A belt pulley in a robot arm's pitch joint must stand still while the joint turns round it. This part holds it, through the bore of the joint's reducer. The datum is the reducer's output face; the pulley lies on the negative side.
- On the face lies a link's floor, 6 mm thick. Link and face have a common 29 mm bore, which goes 1 mm deep into the face.
- The face has eight M3 threads on a 40 mm circle. The link has a 3 mm dowel at a 20 mm radius. Seen from the link's side, it lies 67.5° anticlockwise from a thread whose radius is square to the pulley's flats.
- The reducer's bore is 19 mm, and turns at up to 1,000 rpm.
- A bearing, 17 mm in bore, sits from -65 to -72 mm.
- The pulley's bore is 17 mm with flats 15 mm apart, and is bonded to the tube with retaining compound. A 4 mm high M14 x 1 nut seats at -83 mm.
- Six wires in a 5 mm bundle pass through the middle.
- The pulley's torque reaches 30 N m, reversing.
- 80 a year.

A 19 mm spinning bore outside and a cable inside leave little wall for 30 N m, so I turn the tube from 42CrMo4. It is 18.5 mm in diameter through the reducer, which leaves 0.25 mm all round, and has a 10 mm bore, bevelled at the flange for the wires. Where the tube carries torque, its wall is thinnest at the pulley's flats. Taken as a 15 mm tube, it sees about 56 MPa in shear.

The flange, 48 x 3 mm, lies on the link's floor. Its pilot goes through the link and 0.8 mm into the reducer's face, so link, tube and reducer share one centre. The dowel sets the pulley's angle, which no screw in a clearance hole could do, and the eight M3 screws clamp the stack.

From the other end the steps fall in the order of assembly: 17 mm for the bearing, flats for the pulley, M14 x 1 for the nut. The tube is pushed through the bearing from the link's side, and pulley and nut then go on from the other end. The flats have 0.04 mm of play, which the retaining compound fills; without it the pulley would rock about 0.3° each way as the torque reverses.

The part in FreeCAD (millimetres):

```python
"""Pitch tube."""

import math
import FreeCAD as App
import Part
from FreeCAD import Vector

WAVE_PILOT, WAVE_PILOT_DEEP = 29, 1  # the turned recess in the reducer's output face
FLANGE_PIN = 3
OFFSET_Z = (52, 76)
BEARING_Z = (-20, -13)
PULLEY_Z = (-31, -21)
PIVOT_D = 17
PIVOT_FLATS = 15
PIVOT_THREAD = 14
PIVOT_BORE = 10
PIVOT_NUT = 4
CLEAR = {2: 2.4, 3: 3.4, 4: 4.5, 5: 5.5, 6: 6.6, 8: 9, 10: 11, 12: 13.5, 16: 17.5}


def polar(r, angle):
    return r * math.cos(math.radians(angle)), r * math.sin(math.radians(angle))


def ring(d, count, start=0.0):
    return [polar(d / 2, start + 360 * k / count) for k in range(count)]


def drill(shape, d, z0, z1, points):
    return shape.cut([Part.makeCylinder(d / 2, z1 - z0, Vector(x, y, z0)) for x, y in points])


def turn(*profile):
    """A profile of (diameter, z) about z."""
    points = [Vector(d / 2, 0, z) for d, z in profile]
    face = Part.Face(Part.makePolygon(points + points[:1]))
    return face.revolve(Vector(0, 0, 0), Vector(0, 0, 1), 360)


def flats(shape, d, across, z0, z1):
    side = (d + 2 - across) / 2
    return shape.cut([Part.makeBox(side, d + 2, z1 - z0, Vector(x, -d / 2 - 1, z0))
                      for x in (across / 2, -across / 2 - side)])


PITCH_DOWEL = (20, 67.5)  # radius and angle in the pitch tube's flange
PILOT_PLAY = 0.02
OFFSET_FLOOR = OFFSET_Z[0] + 6


def pivot_shaft(flange, shoulder, nut):
    """A hollow shaft with flats: its flange (diameter, bottom, top), the shoulder under it (diameter, bottom), and the nut's seat at its end."""
    (d, z0, z1), thread, end = flange, nut + 1.5, nut - PIVOT_NUT - 1
    seat = PIVOT_D + 0.01  # k5 under the bearings
    shaft = turn((PIVOT_BORE + 0.8, end), (PIVOT_THREAD - 1.2, end), (PIVOT_THREAD, end + 0.6), (PIVOT_THREAD, thread), (PIVOT_D - 0.99, thread),
                 (seat, thread + 0.5), (seat, shoulder[1]), shoulder, (shoulder[0], z0),
                 (d, z0), (d, z1), (PIVOT_BORE + 4, z1), (PIVOT_BORE, z1 - 2), (PIVOT_BORE, end + 0.4))
    return flats(shaft, PIVOT_D, PIVOT_FLATS - 0.04, thread, BEARING_Z[0] + 0.5)


def make_pitch_tube():
    """It holds the pulley still, through the reducer's bore. Its pilot passes the link, and centres it in the reducer's output, whose face lies at z = 52."""
    flange, pilot, nose = (48, OFFSET_FLOOR, OFFSET_FLOOR + 3), WAVE_PILOT - PILOT_PLAY, OFFSET_Z[0] - WAVE_PILOT_DEEP + 0.2
    tube = pivot_shaft(flange, (18.5, BEARING_Z[1]), PULLEY_Z[0])
    tube = tube.fuse(turn((18, nose), (pilot - 0.4, nose), (pilot, nose + 0.2), (pilot, OFFSET_FLOOR), (18, OFFSET_FLOOR))).removeSplitter()
    tube = drill(tube, FLANGE_PIN + 0.01, *flange[1:], [polar(*PITCH_DOWEL)])
    tube = drill(tube, CLEAR[3], *flange[1:], ring(40, 8))
    return tube.removeSplitter()


result = make_pitch_tube()
Part.show(result)
```
